This piece joins a water cannon's last elbow to its nozzle. Measure along the jet from the tilt axis.

The elbow is cast aluminium, 70 mm outside and 54 mm bore, and ends at 40 mm. Its end is counterbored 58 mm wide and 3 mm deep, and bevelled 30 degrees outside a 61 mm circle; the joint is permanent. The nozzle has a female 2 1/2 NH thread, 78.33 mm major diameter and 3.387 mm pitch, from 64 to 86 mm. Its gasket, 65.1 × 81 × 4.8 mm, rests on a seat at 92 mm.

The bore must run smooth. Pressure is 10 bar, tested at 15, which pulls on the nozzle with about 6 kN. Crews change nozzles in the field. 60 a year.

The elbow's end is prepared for welding, so the nipple is aluminium too: 6061, turned from tube and threaded.

At the weld, a lip of 57.9 mm diameter enters the counterbore by 2.8 mm. It centres the two bores and backs the weld, so no bead hangs into the stream. Outside it, a 30 degree bevel matches the elbow's, forming a vee for the filler.

The neck is 70 mm outside and 54 mm inside, like the elbow. Its 8 mm wall carries 6 kN at 4 MPa, so the softening beside the weld doesn't matter.

The male thread is 77.94 mm, from 61 to 88 mm, and covers the whole female thread. The smaller neck behind it lets the threading tool run out. The end face at 88 mm squeezes the gasket from 4.8 to 4 mm. Chamfers of 2 mm and more help the nozzle to start straight.

The part in CadQuery (millimetres):

```python
"""Outlet nipple."""

from math import radians, tan
import cadquery as cq

NH_THREAD = (77.94, 3.387)
WAY_D = 70
WAY_BORE = 54
OUTLET_R = 40
WELD_LIP = 29
WELD_LIP_L = 3
WELD_ROOT = 30.5
WELD_BEVEL = 30
NIPPLE_THREAD = 61
NIPPLE_END = 88


def turned(profile):
    """Revolves a half section (radius, z) about z."""
    return cq.Workplane("XZ").polyline(profile).close().revolve(360, (0, 0), (0, 1))


def weld_bevel(radius):
    """How far a weld's bevel falls from its root out to a radius."""
    return (radius - WELD_ROOT) * tan(radians(WELD_BEVEL))


def weld_lip(face, way, radius):
    """Corners of a machined end, from the bore outward: a lip that centres the casting and backs the weld, then the bevel."""
    tip = face + way * (WELD_LIP_L - 0.2)
    lip = WELD_LIP - 0.05
    return [
        (WAY_BORE / 2, tip),
        (lip - 0.5, tip),
        (lip, tip - way * 0.5),
        (lip, face),
        (WELD_ROOT, face),
        (radius, face - way * weld_bevel(radius)),
    ]


thread = NH_THREAD[0] / 2
nipple = turned([
    *weld_lip(OUTLET_R, -1, WAY_D / 2),
    (35, NIPPLE_THREAD),
    (thread - 2, NIPPLE_THREAD),
    (thread, NIPPLE_THREAD + 2),
    (thread, NIPPLE_END - 2.3),
    (thread - 2.3, NIPPLE_END),
    (WAY_BORE / 2, NIPPLE_END),
])

result = nipple
```
